In a toy quadcopter's belly the cell lies on a hinged door, right under the flight board. Something has to separate the two and hold the cell still. 100,000 a year.

Datum: craft centre, seam z 0, nose toward −y.

- Cell: 25 × 32 × 7.5, centred at y −0.6, top at z −5.1. It may swell a little.
- Foam pad: 18 × 10 × 3, self-adhesive, to press on the cell with about 30 % squeeze.
- Door: inner face at z −12.6. It needs a stop when pushed, with 0.3 free. Its 2.4 mm hinge pins lie at y −18.5, z −10.5, in cradles of the shell that are open at the top; this part must keep them from lifting out. The cradles stand from x ±13.7 outward, reach back to y −14.7 and end at z −9.7.
- Four posts at (±16.6, ±11), tops at z −4, for 1.4 mm screws that also hold the board, whose underside is at z −1.6. Its sockets' pins reach down to z −2.6, in pairs about (±10, ±14.5) and (±16.4, ±5.6).
- Cell leads leave at the rear, near x −8.5.
- Bay: 29.8 clear between the posts below z −4; the plug lies behind y 18.

The board's four screws can hold this part too, so it needs none of its own. Ears reach out to the posts, and spacers on them carry the board at z −1.6. The roof's top is at z −2.9, 0.3 mm under the board's pins; only over the pad does it rise to z −1.9, between the pins and 0.3 mm under the board itself.

I mould it in ABS as an upside-down box with 1.1 mm walls. Inside it is about 26 mm wide, which keeps the 25 mm cell in place sideways. The walls run down to z −12.3, so their rim stops the door after 0.3 mm, and a squeeze on the belly presses the cell only that much farther into the foam.

The pad sits in a pocket 1 mm deep. Its free face would lie at z −6 and the cell's top is at −5.1, so the foam gives 0.9 of its 3 mm, the 30 % asked for, and can give more if the cell swells.

The front wall and the front ends of the side walls stop 0.25 mm above the hinge pins, which clears the cradles and keeps the pins down in them, and the rear wall has a 6 mm gap for the leads. Two long windows open the roof beside the pad. Corners are rounded inside and out.

The part in CadQuery (millimetres):

```python
"""Battery tray."""

import math
import cadquery as cq

WALL = 1.0
DRAFT = 1
CLEAR_D = 1.7
BOSS_D = 3.1
BAY_Z = -14
HINGE_Y = -18.5
HINGE_Z = -10.5
HINGE_D = 2.4
HINGE_PLAY = 0.25
CRADLE_L = 2.5
DOOR_T = 1.4
DOOR_TOP = BAY_Z + DOOR_T
BATTERY_Y = -0.6
PAD_L = 18
PAD_W = 10
PAD_Z = -3
TRAY_X, TRAY_FRONT, TRAY_REAR, TRAY_Z, TRAY_WALL, TRAY_RIM_GAP = 14.1, -18.2, 17, -4, 1.1, 0.3
TRAY_WINDOW_L, TRAY_WINDOW_W, TRAY_NOTCH_X, TRAY_NOTCH_W = 19, 6.5, -8.5, 6
TRAY_CORNER_R, TRAY_EDGE_R, TRAY_COVE_R = 1.9, 1, 0.6  # in plan; where roof and walls meet, outside and inside
BOARD_Z = -1.6
BOARD_HOLES = [(sx * 16.6, sy * 11) for sx, sy in ((-1, -1), (1, -1), (1, 1), (-1, 1))]


def peg(d, tip, root, draft=DRAFT):
    """A drafted boss or core pin: d across at the height tip, wider at root."""
    height = abs(root - tip)
    return cq.Solid.makeCone(
        d / 2,
        d / 2 + height * math.tan(math.radians(draft)),
        height,
        cq.Vector(0, 0, tip),
        cq.Vector(0, 0, math.copysign(1, root - tip)),
    )


def drafted(plan, root, tip, draft=DRAFT):
    """A plan at the height root, which narrows by the draft toward tip."""
    base = cq.Plane(origin=(0, 0, root), xDir=(1, 0, 0), normal=(0, 0, tip - root))
    return cq.Workplane(base).placeSketch(plan).extrude(abs(tip - root), taper=draft)


def slab(length, width, corner=0.0):
    plan = cq.Sketch().rect(length, width)
    return plan.vertices().fillet(corner).reset() if corner else plan


def tray_blank():
    length, middle, rim = TRAY_REAR - TRAY_FRONT, (TRAY_REAR + TRAY_FRONT) / 2, DOOR_TOP + TRAY_RIM_GAP
    room = (
        drafted(slab(2 * (TRAY_X - TRAY_WALL), length - 2 * TRAY_WALL, TRAY_CORNER_R - TRAY_WALL), rim, TRAY_Z, 0.6)
        .faces(">Z").edges().fillet(TRAY_COVE_R)
        .translate((0, middle, 0))
    )

    outline = slab(2 * TRAY_X, length, TRAY_CORNER_R)
    tray = (
        drafted(outline, TRAY_Z, rim, 0.6)
        .union(drafted(outline, TRAY_Z, TRAY_Z + TRAY_WALL, 0.6))
        .faces(">Z").edges().fillet(TRAY_EDGE_R)
        .translate((0, middle, 0))
    )
    ears = (
        cq.Workplane("XY", origin=(0, 0, TRAY_Z))
        .pushPoints([(x - math.copysign(1.5, x), y) for x, y in BOARD_HOLES])
        .slot2D(3 + BOSS_D + 1, BOSS_D + 1)
        .extrude(TRAY_WALL)
    )
    # spacers under the board
    spacer = peg(BOSS_D + 0.6, BOARD_Z, TRAY_Z + TRAY_WALL)
    spacers = cq.Workplane("XY").pushPoints(BOARD_HOLES).eachpoint(lambda loc: spacer.moved(loc))
    # pocket for the pad
    pocket_wall = drafted(
        slab(PAD_L + 2 * (0.3 + TRAY_WALL), PAD_W + 2 * (0.3 + TRAY_WALL), 3), TRAY_Z + TRAY_WALL, PAD_Z + TRAY_WALL
    ).translate((0, BATTERY_Y, 0))
    pocket = drafted(slab(PAD_L + 0.6, PAD_W + 0.6, 2), TRAY_Z, PAD_Z).translate((0, BATTERY_Y, 0))

    return tray.union(ears).union(spacers).union(pocket_wall).cut(pocket).cut(room)


def tray_openings():
    """Holes in the roof; and the notches for the door's hinge and the battery's leads."""
    pin = peg(CLEAR_D, TRAY_Z - 0.5, BOARD_Z + 0.5, 0.5)
    pins = cq.Workplane("XY").pushPoints(BOARD_HOLES).eachpoint(lambda loc: pin.moved(loc))
    pitch = PAD_W + TRAY_WINDOW_W + 3.5
    holes = (
        cq.Workplane("XY", origin=(0, 0, TRAY_Z))
        .pushPoints([(0, BATTERY_Y - pitch / 2), (0, BATTERY_Y + pitch / 2)])
        .slot2D(TRAY_WINDOW_L, TRAY_WINDOW_W)
        .extrude(2 * WALL, both=True)
        .union(pins)
    )
    hinge_notch = drafted(
        slab(3 * TRAY_X, HINGE_D + 2 * (CRADLE_L + 2 * HINGE_PLAY)), -2 * HINGE_D, 0
    ).translate((0, HINGE_Y, HINGE_Z + HINGE_D / 2 + HINGE_PLAY))
    lead_notch = drafted(slab(TRAY_NOTCH_W, 4 * TRAY_WALL), BAY_Z, TRAY_Z).translate((TRAY_NOTCH_X, TRAY_REAR, 0))
    return holes, hinge_notch.union(lead_notch)


tray = tray_blank()
for opening in tray_openings():
    tray = tray.cut(opening)

result = tray
```
